Background: a drone's arm has a folding joint, which must be locked rigid for flight and freed by a gloved hand.

Requirements, from the joint plane on the arm's axis, x outward:

- Inner half: M48 x 2 male thread from x = -37 to -23, then a nose of 44.42 mm up to the plane.
- Outer half: the same nose to x = 23, a cone of 20 degrees a side down to 41 mm, then 41 mm to x = 64. An O-ring at x = 20 stands 45 mm across when free.
- Draw the halves together and carry 43 N m of bending across the plane.
- When open, leave the inner half and rest on the outer arm, at least 60 mm back.
- A hose hangs below, with its top 31 mm under the axis.
- Thousands of openings in dust and spray.
- Quantity: 800 a year.

One turned nut can do both jobs: pull the joint shut and bridge it. I use 6061-T6, hard anodised so that thread and bore resist wear.

The thread, from x = -36 to -24, comes free in 6.5 turns. A relief behind it gives the tool room to run out. The 44.5 mm bore then fits both noses with 0.08 mm of play, and a 20 degree cone from x = 23 presses the outer half home. The 41.3 mm neck slides back over the 41 mm body. A cone at the bore's mouth leads it over nose and O-ring.

Outside it is 57 mm, which clears the hose by 2.5 mm, with 14 flutes 1.2 mm deep for grip. Even beneath a flute, about 3 mm of wall is left over the relief. The section modulus there is about 6,000 mm³, so even the whole 43 N m would give only 7 MPa; grip and thread set the size, not strength.

The part in OpenSCAD (millimetres):

```openscad
// Lock sleeve.

$fn = 96;

LOCK_D = 48;
// the seat and the bore's lead-in are cones of 20 degrees a side
SLEEVE_BORE = 44.5;
SEAT_X = 23;
CONE = 20;
FLARE = 2 * tan(CONE);
SLEEVE_D = 57;
SLEEVE_FROM = -37;
SLEEVE_TO = 32;
SLEEVE_TAPER = 18;
FLUTES = 14;
FLUTE_D = 12;
FLUTE_DEPTH = 1.2;

// Where the lock's seat has the diameter d.
function on_seat(d) = [SEAT_X + (SLEEVE_BORE - d) / FLARE, d];

SLEEVE_NECK = 41.3;
SLEEVE_THREAD = [SLEEVE_FROM + 1, -24];
SLEEVE_RELIEF = [-16, 48.5];
SLEEVE_FUNNEL = 45.8;
SLEEVE_OUTSIDE = [
    [SLEEVE_FROM, SLEEVE_D - 2],
    [SLEEVE_FROM + 1, SLEEVE_D],
    [SLEEVE_TAPER, SLEEVE_D],
    [SLEEVE_TO, 47]
];
SLEEVE_INSIDE = [
    [SLEEVE_FROM, LOCK_D + 2],
    [SLEEVE_THREAD[0], LOCK_D],
    [SLEEVE_THREAD[1], LOCK_D],
    [SLEEVE_THREAD[1], SLEEVE_RELIEF[1]],
    SLEEVE_RELIEF,
    [SLEEVE_RELIEF[0], SLEEVE_FUNNEL],
    [SLEEVE_RELIEF[0] + (SLEEVE_FUNNEL - SLEEVE_BORE) / FLARE, SLEEVE_BORE],
    on_seat(SLEEVE_BORE),
    on_seat(SLEEVE_NECK),
    [SLEEVE_TO, SLEEVE_NECK]
];

// Half the section of a turned piece; both outlines are lists of [at, diameter].
module section(outside, inside) {
    points = concat(outside, [for (i = [len(inside) - 1 : -1 : 0]) inside[i]]);
    polygon([for (p = points) [p[1] / 2, p[0]]]);
}

FLUTE_R = (SLEEVE_D + FLUTE_D) / 2 - FLUTE_DEPTH;

module sleeve() {
    // the turning axis lies along x
    rotate([90, 0, 90])
        difference() {
            rotate_extrude()
                section(SLEEVE_OUTSIDE, SLEEVE_INSIDE);
            for (i = [0 : FLUTES - 1])
                rotate([0, 0, i * 360 / FLUTES])
                    translate([FLUTE_R, 0, 0])
                        cylinder(d = FLUTE_D, h = 100, center = true);
        }
}

sleeve();
```
